A 300 t transporter has wheel modules that turn in wells in its welded frame, and each well needs its two outer corners braced. The brace runs at 45° between a cross member, whose face lies 610 mm from the steering axis along the vehicle, and a side wall, whose inner face lies 525 mm from it across the vehicle. It stands on the bottom plate and ends level with the cross member's top, 285 mm higher. The turning wheels sweep a radius of 566 mm about the axis and must pass freely. The brace helps the cross member to resist a twist of up to 44 kN m, and a 55 mm thick ledge that holds the load plate is attached to its well side. Yearly need: 96.

Sawing alone can make this piece. Flat bar isn't stocked 285 mm wide, so I take 100 mm plate of S355, saw it into strips of that width and cut both ends at 45°, so that they lie flat on the cross member and the side wall. No machining follows.

The long face looks into the well and is 386 mm long; the short one, toward the frame's corner, is 186. The long face lies 610 mm from the steering axis, which leaves 44 mm to the swept circle. Moving it further out would shorten the brace and leave a longer stretch of the ledge and the cross member without support.

The thickness of 100 mm is more than strength asks. It is there for stiffness, because the ledge can only hold the load plate's end level if the wall behind it doesn't give.

CAD program (CadQuery, mm):

```python
"""Well wall. The origin is the middle of the long face's lower edge, not the steering axis;
y points away from that axis, toward the frame's corner, and z up from the bottom plate."""

import math
import cadquery as cq

HALF_W = 1185
SKIRT_Z, DECK_Z, DECK_T = 95, 445, 25
UNDER_Z = DECK_Z - DECK_T
BOTTOM_T = 40
FLOOR_Z = SKIRT_Z + BOTTOM_T  # top of the bottom plate
SIDE_T = 25
ROW = 635
WELL_END, WELL_DIAGONAL = 610, 862  # octagonal wheel well
WELL_T = 100
WELL_L = (WELL_END + HALF_W - SIDE_T - ROW - WELL_DIAGONAL) * math.sqrt(2)
long = WELL_L
thick = WELL_T
high = UNDER_Z - FLOOR_Z

result = (
    cq.Workplane("XY")
    .polyline([(-long / 2, 0), (long / 2, 0), (long / 2 - thick, thick), (thick - long / 2, thick)])
    .close()
    .extrude(high)
)
```
